- This part closes the front of a robot station's welded base and holds two levelling feet.
- Datum: middle of its lower edge, on the outer face.
- Above: a deck plate 760 mm wide, its underside 160 mm over the floor.
- Behind, at both ends: side walls with outer faces at x ±380.
- Each foot hangs on a bracket 84 mm wide, welded to the inner face at x ±250. The foot's axis is 42 mm behind that face. Worst load: 2,200 N upward, half the station's weight.
- A spanner must reach the feet's hexagons under the wall; they end 19 mm above the floor.
- Two pads bolt to the outer face, each with four M6 screws at 60 × 30 mm, centred at x ±330, 44 mm up. The screws reach 7 mm in.
- Dry hall, knocks from trucks. Needed: 300 a year.

The feet decide the thickness. Each pushes up 42 mm behind the wall, 46 mm from the middle of its thickness, and bends it with 2,200 × 46 = 101 N m. If only the bracket's 84 mm of width carries that, 8 mm plate sees 101,200 / (84 × 8² / 6) = 113 MPa. At 6 mm it would be 196 MPa, too close to the yield of S235.

The wall is 140 mm high. It hangs from the deck's underside and stops 20 mm above the floor, just clear of the feet's hexagons. It runs the full 760 mm, so the side walls butt against its back and the front shows one unbroken face.

It is a plain rectangle, laser-cut from plate. Eight M6 threads for the pads go right through, drilled in a jig; 8 mm of plate takes the screws' whole 7 mm. Edges that a hand meets are ground off before the powder coat.

The model, in build123d:

```python
"""Stem front."""

from dataclasses import dataclass
from math import acos, sin, tan
from build123d import *

PITCH = {3: 0.5, 4: 0.7, 5: 0.8, 6: 1, 8: 1.25, 10: 1.5, 12: 1.75, 16: 2}
FLOOR_GAP, DECK_Z, DECK_T, PLATE_T = 20, 170, 10, 8
WALL_H = DECK_Z - DECK_T - FLOOR_GAP
STEM_W = 760
BLOCK_Z = 64
BLOCK_HOLES = (60, 30)
FRONT_BLOCK_X = 330
DOWN = (Align.CENTER, Align.CENTER, Align.MAX)
HERE = Location()


def axis_of(at):
    return Plane(at).z_dir


def grid(x, y, z=0):
    """Places at the four corners, x and y from the middle."""
    return [Pos(i * x, j * y, z) for i in (-1, 1) for j in (-1, 1)]


def corners(points):
    """A closed outline as (point, middle of the arc that leads to it, or None). A third number at a point rounds it, or, if negative, chamfers it."""
    run = []
    for k, point in enumerate(points):
        here, size = Vector(point[:2]), point[2] if len(point) > 2 else 0
        if not size:
            run.append((here, None))
            continue
        back, ahead = ((Vector(other[:2]) - here).normalized() for other in (points[k - 1], points[(k + 1) % len(points)]))
        half = acos(back.dot(ahead)) / 2
        leg = size / tan(half) if size > 0 else -size
        middle = here + (back + ahead).normalized() * (size / sin(half) - size) if size > 0 else None
        run += [(here + back * leg, None), (here + ahead * leg, middle)]
    return run


def outline(points):
    run = corners(points)
    with BuildSketch() as sketch:
        with BuildLine():
            for (start, _), (end, middle) in zip(run[-1:] + run, run):
                if middle is not None:
                    ThreePointArc(start, middle, end)
                elif (end - start).length > 1e-6:
                    Line(start, end)
        make_face()
    return sketch.sketch


def rectangle(width, height, r=0, x=0, y=0):
    return [(x + i * width / 2, y + j * height / 2, r) for i, j in ((-1, -1), (1, -1), (1, 1), (-1, 1))]


def slab(points, height, at=HERE, mode=Mode.ADD):
    """Extrudes an outline along the z axis of at."""
    extrude(at * outline(points), abs(height), dir=axis_of(at) * (1 if height > 0 else -1), mode=mode)


@dataclass
class Holes:
    """Like holes, each going down from its place."""
    places: list
    d: float
    depth: float
    through: bool = True
    pitch: float = 0  # tapped
    reamed: bool = False
    counterbore: tuple = ()
    countersink: float = 0

    @property
    def drilled_depth(self):
        return self.depth + (0 if self.through else 4 * self.pitch)


def tapped(places, m, depth, through=False, pitch=0):
    return Holes(places, m, depth, through, pitch or PITCH[m])


def drill(groups):
    for holes in groups:
        with Locations(*holes.places):
            Cylinder(holes.d / 2, holes.depth, align=DOWN, mode=Mode.SUBTRACT)
            if holes.pitch and not holes.through:
                Cylinder((holes.d - holes.pitch) / 2, holes.drilled_depth, align=DOWN, mode=Mode.SUBTRACT)
            if holes.counterbore:
                Cylinder(holes.counterbore[0] / 2, holes.counterbore[1], align=DOWN, mode=Mode.SUBTRACT)
            if holes.countersink:
                with Locations((0, 0, 1)):
                    Cone(holes.d / 2, holes.countersink / 2 + 1, (holes.countersink - holes.d) / 2 + 1, align=DOWN, mode=Mode.SUBTRACT)


def block_screws(z):
    return grid(BLOCK_HOLES[0] / 2, BLOCK_HOLES[1] / 2, z)


def wall_block_holes(x):
    return [tapped([Pos(side * x, BLOCK_Z - FLOOR_GAP) * at for side in (-1, 1) for at in block_screws(0)], 6, PLATE_T, through=True)]


with BuildPart() as wall:
    slab(rectangle(STEM_W, WALL_H, y=WALL_H / 2), -PLATE_T)
    drill(wall_block_holes(FRONT_BLOCK_X))

result = wall.part
```
